At the outer end of a link, a 30 mm pin passes through two 15 mm steel bars, and each end of the pin needs a cover that also clamps its bar inward. Each bar's eye opens outward in a 90 degree cone, from 30 mm across to 42 mm at the outer face. The pin ends 6.75 mm below that face and has an M8 thread in its end. Nothing may stand proud of the bar, where sleeves and tubes could catch. The screw pulls with about 16 kN. With two per machine, 120 are needed a year.

A flat washer would stand proud, so the clamping face has to be the cone itself. The cap is a 6 mm disc turned from 42CrMo4 bar, quenched and tempered. It tapers from 30 to 41 mm over 5.5 mm and ends in a 0.5 mm straight rim, which avoids a feather edge.

Seated in the bar, its foot stays 0.75 mm clear of the pin. The screw therefore pulls the cap against the bar and not against the pin, and the cone centres it.

A 9 mm hole with a 90 degree countersink, 17.9 mm across, takes a flush M8 screw. Round the head, 16 kN shears about pi x 18 x 6 = 339 mm², which is 47 MPa. Bending is harder on the cap. The head bears at a radius of about 6.7 mm and the bar at about 17.7 mm, so a section across the cap takes 16,000 x 11 / pi = 56,000 Nmm. Its two sides, each about 12 x 6 mm, have a modulus of 2 x 12 x 6² / 6 = 144 mm³, which makes about 390 MPa. Normalised C45 yields at about 305 MPa, so a cap of that would dish and slacken the screw. Quenched and tempered 42CrMo4 yields at about 650 MPa, 1.7 times the stress. The cap is painted, so that it closes the eye with the bar.

The model, in build123d:

```python
"""Bar cap, of 42CrMo4, quenched and tempered. Its foot is at z = 0, and its top, at z = 6, lies flush with the bar's outer face. The valves and ports below have no part in its shape."""

from build123d import *

CHAMFER = 0.5
CLEAR = {4: 4.5, 5: 5.5, 6: 6.6, 8: 9, 10: 11, 12: 13.5, 16: 17.5}
SOCKET, SOCKET_H = {3: 8, 4: 9, 6: 12, 12: 20}, 12  # push-in ports: outside diameter by tube, height
MAINS = 12  # polyamide tube 12 x 10
PIN_D = 30
BAR_CAP_T = 6  # the outer pin's caps lie flush in the bars and are painted over
VALVES = {
    "Supply check": (72, 30, 30, 0, (MAINS, MAINS)),
    "Manifold": (122, 24, 20, 0, (6, 6, 6, 3, 3, 3)),
    "Signal manifold": (94, 16, 20, 0, (3, 3, 3, 3, 3, 3, 3)),
    "Pilot regulator": (64, 50, 50, 26, (3, 3)),
    "Shuttle valve": (80, 18, 20, 0, (3, 3, 3, 3)),
    "Flow amplifier": (124, 76, 60, 42, (MAINS, 3, MAINS, MAINS)),
    "Lowering valve": (96, 36, 30, 0, (MAINS, 3, 3)),
    "Sensing valve": (80, 38, 30, 14, (3, 3, 3, 3)),
    "Changeover valve": (80, 20, 30, 0, (3, 3, 3, 3, 3)),
    "Brake valve": (92, 26, 30, 0, (3, 6, 6, 6)),
    "Tilt valve": (110, 26, 30, 0, (3, 6, 6, 6, 3)),
    "Limit valve": (76, 34, 30, 10, (3, 3, 3, 3)),
    "Magnet valve": (104, 22, 30, 0, (3, 4, 6, 4, 3)),
    "Two-hand valve": (68, 30, 30, 0, (3, 3, 3)),
    "Pilot valve": (76, 20, 30, 0, (3, 3, 3, 3)),
    "Tilt regulator": (64, 28, 30, 12, (3, 3, 3)),
}
VALVE_END = 6  # from each end to a screw
BOX_WALL = 3
BOX_VALVES = {"Manifold": [(0, 68)], "Signal manifold": [(72, 36)], "Limit valve": [(-66, 32)], "Tilt valve": [(-34, -10)],
              "Two-hand valve": [(62, -8)], "Magnet valve": [(-36, -52)], "Pilot valve": [(64, -50)], "Tilt regulator": [(0, -83)]}


def stepped(outside, bore=(), ease=CHAMFER):
    """Half section of a round piece from its steps (diameter, from z, to z), with chamfered edges; two diameters make a cone."""
    def run(items):
        return [(d / 2, z) for size, *ends in items for d, z in zip(size if isinstance(size, tuple) else (size, size), ends)]
    corners = run(outside) + run(bore or [(0, outside[0][1], outside[-1][2])])[::-1]
    corners = [Vector(p) for p in dict.fromkeys(corners)]
    points = []
    for before, here, after in zip(corners[-1:] + corners, corners, corners[1:] + corners[:1]):
        a, b = here - before, after - here
        size = min(ease, a.length / 3, b.length / 3)
        square = here.X > 0 and a.normalized().cross(b.normalized()).Z > 0.999
        points += [here - a.normalized() * size, here + b.normalized() * size] if square and ease else [here]
    with BuildSketch(Plane.XZ) as half:
        Polygon(*points, align=None)
    return half.sketch


def countersink(d, places, z):
    """Through holes for ISO 10642 heads that lie flush at z."""
    with Locations(*[(x, y, z) for x, y in places]):
        CounterSinkHole(CLEAR[d] / 2, 1.12 * d, counter_sink_angle=90)


def valve_ports(name):
    """Feet of a valve's ports, in a row between its screws; a knob moves the row to the far edge."""
    length, wide, high, knob, tubes = VALVES[name]
    pitch = (length - 4 * VALVE_END) / len(tubes)
    return [Pos((k - (len(tubes) - 1) / 2) * pitch, wide / 2 - SOCKET[max(tubes)] / 2 - 2 if knob else 0, high) for k in range(len(tubes))]


def ports(name, valves, floor, k=0):
    """The mouths of a valve that stands in an enclosure."""
    return [Pos(*valves[name][k], floor + SOCKET_H) * port for port in valve_ports(name)]


supply, run, limit, tilting, two_hand, gripping, unloading, capping = [ports(name, BOX_VALVES, BOX_WALL) for name in BOX_VALVES]

rim = PIN_D + 2 * BAR_CAP_T - 1
with BuildPart() as cap:
    revolve(stepped([((PIN_D, rim), 0, BAR_CAP_T - 0.5), (rim, BAR_CAP_T - 0.5, BAR_CAP_T)], ease=0), Axis.Z)
    countersink(8, [(0, 0)], BAR_CAP_T)

result = cap.part
```
